The rear housing of a small stabilised camera tilts between two ears under a quadcopter, from 90 degrees down to 25 up, and makes up a head of about 50 g that sees 3 g on landing. From the tilt axis, its open front edge meets a front housing 12 mm ahead, 41.4 mm wide and 43 mm high with 9 mm corners. On one side a motor's face stands 21 mm from the middle, with two M2 threads 7.5 mm above and below the axis and a lead through its hollow shaft; on the other a bearing, 4 mm bore and 4 mm wide, begins 22 mm from the middle. Covers behind it leave a radius of 26.9 mm to swing in; 1,000 a year, in open air.

The housing is a cup with 1.6 mm walls, closed 19 mm behind the axis. Its rear edges are drawn in, so that no corner swings wider than 25.9 mm and it clears the covers by 1 mm.

Both sides carry a round pad, 20 mm across, which brings the wall out to 21 mm. The motor's side has two 2.4 mm holes for M2 screws and a 5 mm hole for the lead. The screws go in from inside, so the far wall has two 4 mm holes in line with them for a long, thin driver. Left open, these two holes would let rain and dust in to the camera. Once the screws are tight, and before the bearing's side is put together, both are filled across their full 4 mm with neutral-cure silicone, flush with the pad. It is an alkoxy grade, as oxime ones can crack PC-ABS.

The bearing runs on a trunnion moulded in one with the shell: 3.9 mm across for a glued fit, behind a 5.4 mm shoulder 1 mm long. Half the head at 3 g is under 1 N, so plastic is ample.

PC-ABS keeps the head light for a small motor. The mould opens forward, with a slide on each side for the pads.

CAD program (CadQuery, mm):

```python
"""Camera shell."""

import cadquery as cq

M2_FREE = 2.4
GIMBAL_SCREW = 7.5
CAMERA_HALF = 21
CAMERA_SPLIT = -12
CAMERA_BACK = 19
CAMERA_WALL = 1.6
TRUNNION_D, IDLER_BEARING, LEAD_HOLE, KEY_HOLE = 3.9, (4, 9, 4), 5, 4
IDLER_FLOAT = 1
GIMBAL_HOLES = ((-GIMBAL_SCREW, M2_FREE), (0, LEAD_HOLE), (GIMBAL_SCREW, M2_FREE))


def bore(z, d, y0, y1):
    """A cylinder of diameter d along y, from y0 down to y1."""
    return cq.Workplane("XZ", origin=(0, y0, 0)).center(0, z).circle(d / 2).extrude(y0 - y1)


def camera_section(x, by, half=(CAMERA_HALF - 0.3, 21.5), corner=9):
    return (
        cq.Sketch()
        .rect(2 * (half[0] - by), 2 * (half[1] - by))
        .vertices()
        .fillet(max(corner - by, 2))
        .reset()
        .moved(cq.Location(cq.Vector(0, 0, x)))
    )


def shell_body(wall=0):
    return (
        cq.Workplane("YZ")
        .placeSketch(
            camera_section(CAMERA_SPLIT - wall, wall),
            camera_section(CAMERA_BACK - 6, wall + 0.4),
            camera_section(CAMERA_BACK - 2 - wall / 2, wall + 2),
            camera_section(CAMERA_BACK - wall, wall + 5),
        )
        .loft(ruled=True)
    )


shell = (
    shell_body()
    .union(bore(0, 20, CAMERA_HALF, -CAMERA_HALF))
    .cut(shell_body(CAMERA_WALL))
)
for d, long in ((5.4, IDLER_FLOAT), (TRUNNION_D, IDLER_FLOAT + IDLER_BEARING[2])):
    shell = shell.union(bore(0, d, -CAMERA_HALF, -CAMERA_HALF - long))
for z, d in GIMBAL_HOLES:
    shell = shell.cut(bore(z, d, 25, 15))
for z in (-GIMBAL_SCREW, GIMBAL_SCREW):
    shell = shell.cut(bore(z, KEY_HOLE, -15, -25))  # for the driver that turns the motor's screws, then filled with silicone

result = shell
```
